Locate a battery on the floor of a driverless vehicle. The origin is the battery's centre on the base plate; x runs along its length.

- Battery: 310 x 140 x 170 mm, 15.5 kg, edges rounded 4 mm. It lifts straight up when changed.
- Base plate: M6 threads at (±172, ±18).
- A strap goes over the battery and holds it down and endwise. Its flat feet are 60 mm wide, reach x = ±184 and use the same four threads.
- A charging socket stands from y = -77 outward.
- Frame webs stand at x = ±188.
- Braking and starting up to 2 m/s² along y.
- Dry hall. 200 vehicles a year.

The strap already holds the battery down and endwise, so the tray only has to stop it sliding along y. It is a channel: a floor with an upright rim along each long side of the battery and open ends. It is laser-cut from 2 mm DC01, bent twice and zinc plated.

The rims stand 142 mm apart inside, which gives the battery 1 mm on each side to drop in. They are 30 mm high, enough to guide it past its rounded edges. Braking pushes with only 15.5 × 2 = 31 N.

The channel runs on past the battery to x = ±184. The strap's feet sit on the floor at these ends, and the same four M6 screws clamp strap and tray through 6.6 mm holes. The outer faces of the rims are at y = ±73, 4 mm from the charging socket.

The part in build123d (millimetres):

```python
"""Battery tray. Its length runs along y here; a quarter turn about z brings it onto the battery's x."""

from build123d import *

CLEAR = {3: 3.4, 4: 4.5, 5: 5.5, 6: 6.6, 8: 9, 10: 11}


def corners(dx, dy, about=(0, 0)):
    return [(about[0] + i * dx, about[1] + j * dy) for i, j in ((1, 1), (-1, 1), (-1, -1), (1, -1))]


SHEET, BEND_R = 2, 2
BATTERY_L = 140
BATTERY_RIM = 30
BATTERY_EAR = 184
BATTERY_SCREWS = corners(172, 18)


def outline(points):
    """A face from corners (x, y) or (x, y, radius)."""
    with BuildSketch(mode=Mode.PRIVATE) as s:
        with BuildLine():
            Polyline(*[p[:2] for p in points], close=True)
        make_face()
        for x, y, *radius in points:
            if radius:
                fillet(s.vertices().sort_by_distance((x, y, 0))[0], radius[0])
    return s.sketch_local


def folded(line, t=SHEET):
    """The section in XZ of sheet that is bent along a centre line."""
    ways = [(Vector(b) - Vector(a)).normalized() for a, b in zip(line, line[1:])]
    left, right = [], []
    for k, point in enumerate(line):
        a, b = ways[max(k - 1, 0)], ways[min(k, len(ways) - 1)]
        mitre = Vector(-(a + b).Y, (a + b).X) * (t / 2 / (1 + a.dot(b)))
        turn = a.cross(b).Z
        radii = ((), ()) if abs(turn) < 1e-6 else ((BEND_R,), (BEND_R + t,))[:: 1 if turn > 0 else -1]
        left.append((point[0] + mitre.X, point[1] + mitre.Y, *radii[0]))
        right.append((point[0] - mitre.X, point[1] - mitre.Y, *radii[1]))
    return Plane.XZ * outline(right + left[::-1])


def channel(half, rim):
    """The centre line of a tray's section, floor on z = 0."""
    return [(-half, rim), (-half, SHEET / 2), (half, SHEET / 2), (half, rim)]


def holes(points, d, plane=Plane.XY, depth=None):
    """Cutters for holes at points of a plane: right through, or depth down from it."""
    drill = Solid.make_cylinder(d / 2, depth or 60, Plane.XY.offset(-(depth or 30)))
    return [plane * Pos(*p) * drill for p in points]


BATTERY_LINE = channel(BATTERY_L / 2 + SHEET, BATTERY_RIM)

with BuildPart() as p:
    extrude(folded(BATTERY_LINE), BATTERY_EAR, both=True)
    add(holes([(y, x) for x, y in BATTERY_SCREWS], CLEAR[6]), mode=Mode.SUBTRACT)

result = p.part
```
